Design the housing that holds the driven end of a 32 mm ball screw in a milling machine's axis. Distances run along the screw from the motor's flange face; heights are from the screw's axis.

- Seat: a milled groove 88 wide, its floor 36 below the axis. M8 threads at 58 and 88, reamed 10 mm dowel holes at 73, all 25 to each side.
- Motor plate: fills 0 to 24, with a 58 H7 bore on the axis and screw holes for M8 at ±33 across, ±26 up.
- Coupling: 44 diameter, 37 to 87; its clamp screws are tightened from above.
- Locknut: 40 diameter, 92 to 108.
- Two bearings 25 x 62 x 15: 108 to 138. A cap with M6 screws at ±33, ±27 must clamp their outer rings.
- A carriage's oil lines pass over it, 47 above the axis.
- Thrust: 7.9 kN peak, both ways.
- 360 a year, in an oily place.

Bearing seat, motor register and foot must agree closely, so they are cut in one block of cast iron, milled and then blackened against rust. The block is 87.9 wide for the 88 groove, and its top stays 5 under the oil lines.

A window 58 x 70, open above, gives access to the coupling and to the foot screws on its 11 mm floor. The 62 H7 bore is 29.6 deep for 30 mm of bearings, so the rings stand 0.4 proud and the cap clamps them, not the housing. A 58 mm spigot, 5 long, centres the motor plate.

Two 10 mm dowels take the thrust: 7,900 / (2 · 78.5) = 50 MPa in shear. One sits in a round hole and the other in a slot 11 x 10.02 that lies across the screw. The dowels' distance may vary, yet both still bear along the screw.

CAD program (FreeCAD, mm):

```python
"""Bearing housing. x runs from the motor's flange face, as in the brief; z = 0 lies 20 above the screw's axis."""

import FreeCAD as App
import Part
from FreeCAD import Vector

RIGHT = Vector(1, 0, 0)
LEFT = Vector(-1, 0, 0)
UP = Vector(0, 0, 1)


def pm(size, about=0):
    return about - size, about + size


def grid(xs, ys, zs=(0,)):
    return [Vector(x, y, z) for x in xs for y in ys for z in zs]


def level(points, z):
    return [Vector(p.x, p.y, z) for p in points]


PITCH = {3: 0.5, 4: 0.7, 5: 0.8, 6: 1, 8: 1.25, 10: 1.5, 12: 1.75, 16: 2, 20: 2.5}
CLEAR = {3: 3.4, 4: 4.5, 5: 5.5, 6: 6.6, 8: 9, 10: 11, 12: 13.5, 16: 17.5}
DOWEL_SLOT = (1, 0.02)                   # the slot for the second dowel of a pair: how much longer and wider than the pin
SCREW_Z = -20
TROUGH_HALF, TROUGH_Z = 44, -56
PLATE = 24
WINDOW_XS, WINDOW_HALF, WINDOW_FLOOR = (44, 102), 35, -45    # along the drive, from the motor's face
PAIR_X = 108
HOUSING_END = 138
HOUSING_TOP = 22
REGISTER = (58, 5)                       # the housing's spigot that centres the motor plate: diameter, length
HOUSING_FACE = HOUSING_END - 0.4         # the bearings stand proud by more than their tolerance, so that the cap clamps them
HOUSING_BOLTS, HOUSING_DOWELS = grid((58, 88), pm(25)), grid((73,), pm(25))
PLATE_BOLTS, CAP_BOLTS = grid((0,), pm(33), pm(26)), grid((0,), pm(33), pm(27))


def block(x0, x1, y0, y1, z0, z1):
    return Part.makeBox(x1 - x0, y1 - y0, z1 - z0, Vector(x0, y0, z0))


def drill(body, points, way, d, depth):
    return body.cut([Part.makeCylinder(d / 2, depth, p, way) for p in points])


def tap(body, points, way, m, depth):
    """Blind threads, with the tap drill three pitches deeper."""
    body = drill(body, points, way, m, depth)
    return drill(body, points, way, round(m - PITCH[m] + 0.01, 1), depth + 3 * PITCH[m])


def lead_in(body, point, way, d, size=0.5):
    return body.cut(Part.makeCone(d / 2 + size, d / 2, size, point, way))


def dowel_slot(pair, d):
    """The slot at the second of two dowels. It points at the first, so that it clocks the piece and lets their distance vary."""
    first, second = pair
    length, width = (d + more for more in DOWEL_SLOT)
    along = (second - first).normalize()
    side = UP.cross(along) * (width / 2)
    far = second + along * ((length - width) / 2)
    near = second - along * ((length - width) / 2)
    return Part.Face(Part.Wire([
        Part.LineSegment(near - side, far - side).toShape(),
        Part.Arc(far - side, second + along * (length / 2), far + side).toShape(),
        Part.LineSegment(far + side, near + side).toShape(),
        Part.Arc(near + side, second - along * (length / 2), near - side).toShape(),
    ]))


def dowel_seats(body, pair, d, depth):
    """A reamed hole and a milled slot for two ISO 2338 pins."""
    body = drill(body, pair[:1], UP, d, depth)
    return body.cut(dowel_slot(pair, d).extrude(UP * depth))


def on_axis(points, x):
    return [Vector(x, p.y, p.z + SCREW_Z) for p in points]


housing = block(PLATE, HOUSING_FACE, *pm(TROUGH_HALF - 0.05), TROUGH_Z, HOUSING_TOP)
window = block(*WINDOW_XS, *pm(WINDOW_HALF), WINDOW_FLOOR, HOUSING_TOP)
window = window.makeFillet(10, [e for e in window.Edges if e.BoundBox.ZLength > 1])
housing = housing.cut(window)
housing = housing.fuse(Part.makeCylinder((REGISTER[0] - 0.02) / 2, REGISTER[1], Vector(PLATE, 0, SCREW_Z), LEFT))
housing = housing.removeSplitter()
housing = drill(housing, [Vector(WINDOW_XS[0], 0, SCREW_Z)], LEFT, 48, WINDOW_XS[0])
housing = drill(housing, [Vector(HOUSING_END, 0, SCREW_Z)], LEFT, 48, HOUSING_END - WINDOW_XS[1])
housing = drill(housing, [Vector(HOUSING_END, 0, SCREW_Z)], LEFT, 62, HOUSING_END - PAIR_X)  # H7, for two 25 x 62 x 15 screw bearings
housing = lead_in(housing, Vector(HOUSING_FACE, 0, SCREW_Z), LEFT, 62)
housing = drill(housing, level(HOUSING_BOLTS, TROUGH_Z), UP, CLEAR[8], WINDOW_FLOOR - TROUGH_Z)
housing = dowel_seats(housing, level(HOUSING_DOWELS, TROUGH_Z), 10, WINDOW_FLOOR - TROUGH_Z)  # the slot lies across the screw: both dowels take the thrust
housing = tap(housing, on_axis(PLATE_BOLTS, PLATE), RIGHT, 8, 13.5)
housing = tap(housing, on_axis(CAP_BOLTS, HOUSING_FACE), LEFT, 6, 16)

result = housing.removeSplitter()
Part.show(result)
```
